When a delivery robot's door is open, a guest's finger could get in beside the moving door's steel carrier. Close that gap to 5 mm or less, on both sides of the robot, 6,000 pieces a year.

Measure from the front edge of a vertical 3 mm steel track plate and from its outer face:

- the upper door's carrier moves up and down 10 mm out from that face;
- its rail carriage runs on the face, from 8 mm behind the edge;
- the lower door's carrier passes 10.5 mm ahead of the edge;
- screws for the lower door sit 10 mm out. A 6 mm wide path behind them must stay open for a screwdriver.

The space is 630 mm high, from a plastic sill to the roof plate. The track plate covers only the upper 487 mm of it. Nothing but fingers loads the piece, but guests can see it.

The piece needs one leg to hold on by and one to fill the gap, so an angle does it. I use 6063 extrusion, 13 x 6.5 and 1.5 thick, sawn to 629 mm and anodised because it shows.

The long leg lies on the plate's outer face. It overlaps the plate by 7 mm, which stops 1 mm short of the carriage, and stands 6 mm ahead of the edge. There the short leg turns outward. Its tip is 6.5 mm from the face, so 3.5 mm remains beside the upper carrier, and the screwdriver's path, which starts at 7 mm, stays free. The lower carrier passes 4.5 mm ahead.

With so little load it is bonded. The overlap gives 7 x 487 = 3,400 mm², and no screw head has to fit beside the carriage. The plain section has no holes, so turned end for end it serves the other side.

The part in build123d (millimetres):

```python
"""Track guard. An angle over the track plate's edge; beside it each door's carrier passes through a slit too narrow for a finger. It ends short of the lower door's screws.

x runs outward from the plate's outer face, y backward from a line 6 ahead of the plate's front edge, and z = 0 is the guard's mid-length."""

from build123d import *

SILL_TOP = 272
ROOF_Z = 902
GUARD = (6.5, 13)
GUARD_T = 1.5
GUARD_L = ROOF_Z - SILL_TOP - 1


def span(u0, u1, v0, v1, r=0, mode=Mode.ADD):
    with Locations(((u0 + u1) / 2, (v0 + v1) / 2)):
        size = abs(u1 - u0), abs(v1 - v0)
        return RectangleRounded(*size, r, mode=mode) if r else Rectangle(*size, mode=mode)


with BuildPart() as guard:
    with BuildSketch():
        span(0, GUARD[0], 0, GUARD_T)
        span(0, GUARD_T, 0, GUARD[1])
    extrude(amount=GUARD_L / 2, both=True)

result = guard.part
```
